A fuse link plugs into the sprung jaws of its base by a contact at each end. Design that contact. Distances run from the outer face of the slab that anchors it, on the contact's centreline.

- Outside the slab: end 43.5 mm out; 6 ±0.2 thick and at least 25 high; the jaws grip from 8.5 outward.
- It is pushed into the closed jaws lower edge first and must spread them.
- It passes through the end plate, whose slot will be cut to follow its outline.
- The slab is 5 thick, with a slot of 6 × 19 and corner radii of 1. The joint must be tight and must not soften the metal.
- Inside, two strips 15 wide are brazed to opposite faces, 5.9 apart, from 6.5 to 11 behind the datum.
- It carries 200 A continuously, and 200 N across its height at 26 out.
- Quantity: 400,000 a year.

Continuous current and a sprung contact point to hard copper with silver plating. Flat bar is notched and cropped, and its edges are coined. The section is 133 mm², so 200 A gives 1.5 A/mm².

The lower edge is a 60° V with a 0.5 mm nose, which wedges the jaws open. The top is round. The height is the full 25 mm, with nothing spare, so coining must stay on the plus side.

Behind the jaws' part, the bar steps down to a 19 mm tenon for the slab's slot, and the taller blade forms shoulders against the slab's face. Cold staking swells the tenon tight and peens its two steps 1.2 mm over the slab's back, 1 mm thick. No heat is used, so the copper stays hard. Bending at the tenon is 200 × 26 / 361, or 14 MPa.

The stub beyond is 5.9 × 15 mm and ends 11 mm behind the datum. It has two flat faces for the strips and carries 2.3 A/mm².

CAD program (OpenSCAD, mm):

```openscad
// Blade. The tenon's two steps stand proud of the foot; staking swells it tight in the slot, and peens the steps over.

$fn = 96;

BODY_L = 63;
OVERALL = 150;
BLADE_T = 6;
BLADE_H = 25;
EDGE_ANGLE = 60;
EDGE_R = 0.5;
TIP_R = 0.3;
// brazing stub
STUB_H = 15;
STUB_L = 11;
TENON_H = 19;
TENON_R = 1;
TENON_PLAY = 0.1;
TENON_PROUD = 2.4;
// staked cold in the foot, so the blade stays hard
STAKE_LAP = 1.2;
STAKE_T = 1;
FOOT_T = 5;
BODY_END = BODY_L / 2;
BLADE_L = OVERALL / 2 - BODY_END;
STUB_T = BLADE_T - TENON_PLAY;

TIP_STEPS = 12;

// Round on top, with a V below that spreads the jaws.
module blade_section() {
    half = BLADE_T / 2;
    slope = tan(EDGE_ANGLE / 2);
    crown = BLADE_H / 2 - half;
    apex = EDGE_R - BLADE_H / 2 - EDGE_R * sqrt(1 + 1 / pow(slope, 2));
    shoulder = apex + half / slope;
    hull() {
        translate([0, crown]) circle(half);
        translate([-half, shoulder]) square([BLADE_T, crown - shoulder]);
        translate([0, EDGE_R - BLADE_H / 2]) circle(EDGE_R);
    }
}

// The section is convex, so a hull of inset slices rounds the tip.
module blade_body() {
    hull()
        for (i = [0 : TIP_STEPS]) {
            a = 90 * i / TIP_STEPS;
            linear_extrude(BLADE_L - TIP_R * (1 - sin(a)))
                offset(delta = -TIP_R * (1 - cos(a)))
                    blade_section();
        }
}

module rounded_rectangle(x, y, r) {
    offset(r = r) square([x - 2 * r, y - 2 * r], center = true);
}

staked = true;

// each step: z of its top, thickness, height, length
loose = [[0, STUB_T, TENON_H - TENON_PLAY, FOOT_T + TENON_PROUD]];
tight = [
    [0, BLADE_T, TENON_H, FOOT_T],
    [-FOOT_T, BLADE_T, TENON_H + 2 * STAKE_LAP, STAKE_T]
];

union() {
    blade_body();
    translate([-STUB_T / 2, -STUB_H / 2, -STUB_L])
        cube([STUB_T, STUB_H, STUB_L + 1]);
    for (step = staked ? tight : loose)
        translate([0, 0, step[0] - step[3]])
            linear_extrude(step[3])
                rounded_rectangle(step[1], step[2], TENON_R);
}
```
